- Fixed ring of a planetary stage inside a drive wheel. It also carries one wheel bearing and the motor.
- Datum: middle of the tread, x toward the motor.
- Support plate: face at x = 16, 89 mm spigot 2 mm long, six M5 screws on a 99 mm circle from 30°, 4 mm dowel on it at 180°.
- Motor: face at x = 42, 89 mm spigot 3 mm long, four M4 screws on 98 mm from 0°, 4 mm dowel on 99 mm at 45°.
- Wheel bearing: 110 mm bore, x = 16.2 to 32.2. A 110 mm shaft seal sits at x = 33 to 40, its lip running at x = 35.
- Three planets: module 1, 34 teeth, 20°, 25.5 mm from the axis, x = 27.1 to 37.1; the sun has 17 teeth.
- Loads: 9.8 kN from the bearing, 40 Nm reaction, a 4 kg motor. Greased inside.
- 300 a year.

The planets and sun call for 17 + 2 × 34 = 85 internal teeth. The bearing wants 110 mm outside. One ring does both jobs and bolts up at each end, so the motor, teeth and bearing share one axis.

42CrMo4 tube is turned, then the teeth are broached. Teeth and seal track are induction hardened, and the bearing seat, seal track and both pilots ground. The track is plunge-ground, without twist, to the size of the seat, since the bearing slides over it. The outside is 0.015 mm under 110, since this bearing ring stands still under its load.

The seal goes on over the motor end, lip first. A plain 0.5 mm chamfer would narrow the end only to 109 mm, about the size of the free lip, which could catch and fold. So the end has a lead-in 1.5 mm deep and 4 mm long, about 20°, down to 107 mm, with its edges polished round. It ends at x = 38, clear of the lip's edge at x = 35, and leaves 2.5 mm of metal outside the M4 holes and 2 mm outside the dowel hole. Seal makers' tables ask for about 104.5 mm, which would leave under 1 mm at the dowel. Here 107 mm is enough, because the wheel bearing goes on ahead of the seal and holds the lip central.

The pilots are 89 mm, wider than the 87.5 mm tooth roots, so the broach passes straight through. They are 3 and 3.5 mm deep, longer than the spigots, so the flat faces meet.

Screw holes sit in the wall with at least 2.5 mm of metal beside them. At 90° and 270° an M5 hole faces an M4 hole. With threads 8.5 and 9.5 mm deep, the drill points stay about 2 mm apart.

The model, in CadQuery:

```python
"""First ring gear. Its z is the brief's x, from the middle of the tread toward the motor; angle 0, on the model's x axis, points to the floor."""

import math
import cadquery as cq

EASY = 0.015  # play of a bearing ring that stands still under its load
LEAD_IN = 0.3  # chamfer at the mouth of a reamed hole
POINT = 140  # drill point
PITCH = {4: 0.7, 5: 0.8}


def polar(radius, angle):
    return radius * math.cos(math.radians(angle)), radius * math.sin(math.radians(angle))


def bolt_circle(diameter, count, start=0):
    return [polar(diameter / 2, start + 360 * k / count) for k in range(count)]


def core_d(d):
    return round(d - PITCH[d] + 0.01, 1)


def core_depth(kind, d, depth):
    """How deep the drill goes under a blind thread or reamed hole."""
    return depth + (3 * PITCH[d] if kind == "tapped" else 1)


RING_1 = (1, 85, 0.06)  # module, teeth, backlash
RIGHT_BEARING_X = 16
CASE_D, CASE_PILOT_D, CASE_END = 110, 89, 42  # the first ring gear is the seat of the right wheel bearing
SEAL_LEAD_D, SEAL_LEAD_L = 107, 4  # lead-in for the lip of the shaft seal, its edges polished round
CASE_PCD = 99
CASE_SCREWS = bolt_circle(CASE_PCD, 6, 30)
CASE_DOWEL, SHIELD_DOWEL = [polar(CASE_PCD / 2, 180)], [polar(CASE_PCD / 2, 45)]
MOTOR_PCD = 98
MOTOR_SCREWS = bolt_circle(MOTOR_PCD, 4)  # from the rear face through the whole motor, which comes off as one
RING_1_BORE = RING_1[0] * (RING_1[1] - 2)
FIRST_RING = [(CASE_PILOT_D, RIGHT_BEARING_X + 0.5), (CASE_PILOT_D + 2 * 0.5, RIGHT_BEARING_X),
              (CASE_D - EASY - 2 * 0.8, RIGHT_BEARING_X), (CASE_D - EASY, RIGHT_BEARING_X + 0.8),
              (CASE_D - EASY, CASE_END - SEAL_LEAD_L), (SEAL_LEAD_D, CASE_END),
              (CASE_PILOT_D + 2 * 0.5, CASE_END), (CASE_PILOT_D, CASE_END - 0.5),
              (CASE_PILOT_D, CASE_END - 3.5), (RING_1_BORE, CASE_END - 3.5), (RING_1_BORE, RIGHT_BEARING_X + 3),
              (CASE_PILOT_D, RIGHT_BEARING_X + 3)]
# kind, d, at, z, way, depth
FIRST_RING_HOLES = [("tapped", 5, CASE_SCREWS, RIGHT_BEARING_X, 1, 8.5), ("tapped", 4, MOTOR_SCREWS, CASE_END, -1, 9.5),
                    ("reamed", 4, SHIELD_DOWEL, CASE_END, -1, 6), ("reamed", 4, CASE_DOWEL, RIGHT_BEARING_X, 1, 6)]


def turned(section):
    """Solid of revolution about z from (diameter, z) points."""
    return (cq.Workplane("XZ").polyline([(d / 2, z) for d, z in section]).close()
            .revolve(360, (0, 0, 0), (0, 1, 0)))


def hole_cutter(kind, d, depth):
    """One hole of a pattern, from z = 0 downward; a thread is plain, at its major diameter."""
    if kind == "reamed":
        wall = [(d + 2 * LEAD_IN, 0), (d, -LEAD_IN), (d, -depth)]
        core = round(d - 0.2, 1)
    else:
        wall = [(d, 0), (d, -depth)]
        core = core_d(d)
    bottom = -core_depth(kind, d, depth)
    wall += [(core, -depth), (core, bottom)]
    floor = bottom - core / 2 / math.tan(math.radians(POINT / 2))
    return turned([(0, 0), *wall, (0, floor)])


def drill(part, patterns):
    """Cuts hole patterns in the part."""
    for kind, d, at, z, way, depth in patterns:
        cutter = hole_cutter(kind, d, depth)
        if way > 0:
            cutter = cutter.rotate((0, 0, 0), (1, 0, 0), 180)
        for x, y in at:
            part = part.cut(cutter.translate((x, y, z)))
    return part


def flank(module, teeth, backlash):
    """(radius, half the gap's angle) of an internal gear, from the mouth of the gap to its bottom."""
    pitch_r = module * teeth / 2
    base_r = pitch_r * math.cos(math.radians(20))
    low, high = pitch_r - 1.1 * module, pitch_r + 1.25 * module
    thickness = math.pi * module / 2 + backlash
    involute = lambda r: math.sqrt((r / base_r) ** 2 - 1) - math.acos(base_r / r)
    radii = [low + (high - low) * k / 4 for k in range(5)]
    return [(r, math.degrees(thickness / 2 / pitch_r + involute(pitch_r) - involute(r))) for r in radii]


def gear_outline(module, teeth, backlash):
    """Involute gaps of 20 degrees, the first on the x axis."""
    side, step = flank(module, teeth, backlash), 360 / teeth
    root_r, root_a = side[0]
    outline = cq.Workplane("XY").moveTo(*polar(root_r, -root_a))
    for k in range(teeth):
        middle = k * step
        rising = [polar(r, middle - a) for r, a in side]
        falling = [polar(r, middle + a) for r, a in reversed(side)]
        outline = (outline.spline(rising[1:], includeCurrent=True)
                   .lineTo(*falling[0])
                   .spline(falling[1:], includeCurrent=True)
                   .threePointArc(polar(root_r, middle + step / 2), polar(root_r, middle + step - root_a)))
    return outline.close()


ring = drill(turned(FIRST_RING), FIRST_RING_HOLES)
result = ring.cut(gear_outline(*RING_1).extrude(CASE_END))
```
